Wet gloves and splashes must not reach the works of a pump's rocker switch, yet the user has to press it through this part and see which way it stands. The switch snaps into a 22.2 × 19.2 mm opening in a 2 mm wall, with a bezel of 24.5 × 21 mm, 2 mm thick; its catches leave 0.56 mm between bezel and wall; its rocker is 18 × 14.5 mm, and the raised end stands 6.1 mm above the bezel's underside and goes down 2.3 mm when pressed. The part may add no more than 3 N, is wiped with 70% ethanol, and is needed 3,000 times a year.

Clear silicone shows the rocker, stays soft and stands the ethanol. It is moulded as a cap whose lip folds under the bezel, so the switch itself holds it when it snaps in. The lip is 0.7 mm thick and squeezed to about 0.56 mm, which also seals the opening.

The force comes from stretching the roof, so the roof is 0.7 mm thin and lies close: 7.8 mm high in all, which leaves 0.45 mm over the rocker's raised end. A higher roof would have to be pushed in further before the rocker moved. I estimate about 2 N at full press, to be tested on samples.

The dome is 22.5 × 19 mm at its foot and clears the rocker on all sides. The skirt round the bezel is about 1.4 mm thick, so it keeps its shape while the dome flexes. The outer sides have 3° of draft.

CAD program (FreeCAD, mm):

```python
"""Switch boot. Z = 0 is the lip's underside, on the wall; the bezel's underside lies 0.7 mm higher, or 0.56 mm once the lip is squeezed."""

import math

import FreeCAD as App
import Part
from FreeCAD import Vector

SWITCH_CUTOUT = (22.2, 19.2)  # snap-in rocker switch, 22 x 19
BEZEL = (24.5, 21)
BEZEL_T = 2
BOOT_WALL, BOOT_SKIRT, BOOT_DOME, BOOT_H = 0.7, (28, 24.5), (22.5, 19), 7.8  # the roof lies just clear of the rocker's raised end


def rounded_rectangle(length, width, radius, z):
    """A centred rectangular wire with rounded corners, at height z."""
    x, y = length / 2, width / 2
    cx, cy = x - radius, y - radius
    up = Vector(0, 0, 1)
    return Part.Wire([
        Part.makeLine(Vector(-cx, -y, z), Vector(cx, -y, z)),
        Part.makeCircle(radius, Vector(cx, -cy, z), up, 270, 360),
        Part.makeLine(Vector(x, -cy, z), Vector(x, cy, z)),
        Part.makeCircle(radius, Vector(cx, cy, z), up, 0, 90),
        Part.makeLine(Vector(cx, y, z), Vector(-cx, y, z)),
        Part.makeCircle(radius, Vector(-cx, cy, z), up, 90, 180),
        Part.makeLine(Vector(-x, cy, z), Vector(-x, -cy, z)),
        Part.makeCircle(radius, Vector(-cx, -cy, z), up, 180, 270),
    ])


def tapered_block(length, width, radius, z, height, top_fillet, taper=3):
    """A rounded block that narrows upwards, with its top edge filleted."""
    inset = height * math.tan(math.radians(taper))
    bottom = rounded_rectangle(length, width, radius, z)
    top = rounded_rectangle(length - 2 * inset, width - 2 * inset, radius - inset, z + height)
    block = Part.makeLoft([bottom, top], True, True)
    top_edges = [e for e in block.Edges if e.CenterOfMass.z > z + height - 0.01]
    return block.makeFillet(top_fillet, top_edges)


def boot_room():
    """The hollow of the boot, with the opening in its lip."""
    opening = Part.makeBox(
        SWITCH_CUTOUT[0], SWITCH_CUTOUT[1], BOOT_WALL,
        Vector(-SWITCH_CUTOUT[0] / 2, -SWITCH_CUTOUT[1] / 2, 0),
    )
    bezel = Part.Face(
        rounded_rectangle(BEZEL[0] + 0.6, BEZEL[1] + 0.6, 1, BOOT_WALL)
    ).extrude(Vector(0, 0, BEZEL_T + 0.2))
    dome = tapered_block(
        BOOT_DOME[0] - 2 * BOOT_WALL, BOOT_DOME[1] - 2 * BOOT_WALL, 3 - BOOT_WALL,
        BOOT_WALL, BOOT_H - 2 * BOOT_WALL, 0.8,
    )
    return opening.fuse(bezel).fuse(dome).removeSplitter()


skirt = tapered_block(*BOOT_SKIRT, 3, 0, BEZEL_T + 2 * BOOT_WALL + 0.2, 0.8)
dome = tapered_block(*BOOT_DOME, 3, BOOT_WALL, BOOT_H - BOOT_WALL, 0.8 + BOOT_WALL)
boot = skirt.fuse(dome).removeSplitter()
boot = boot.cut(boot_room()).removeSplitter()

result = boot
Part.show(result)
```
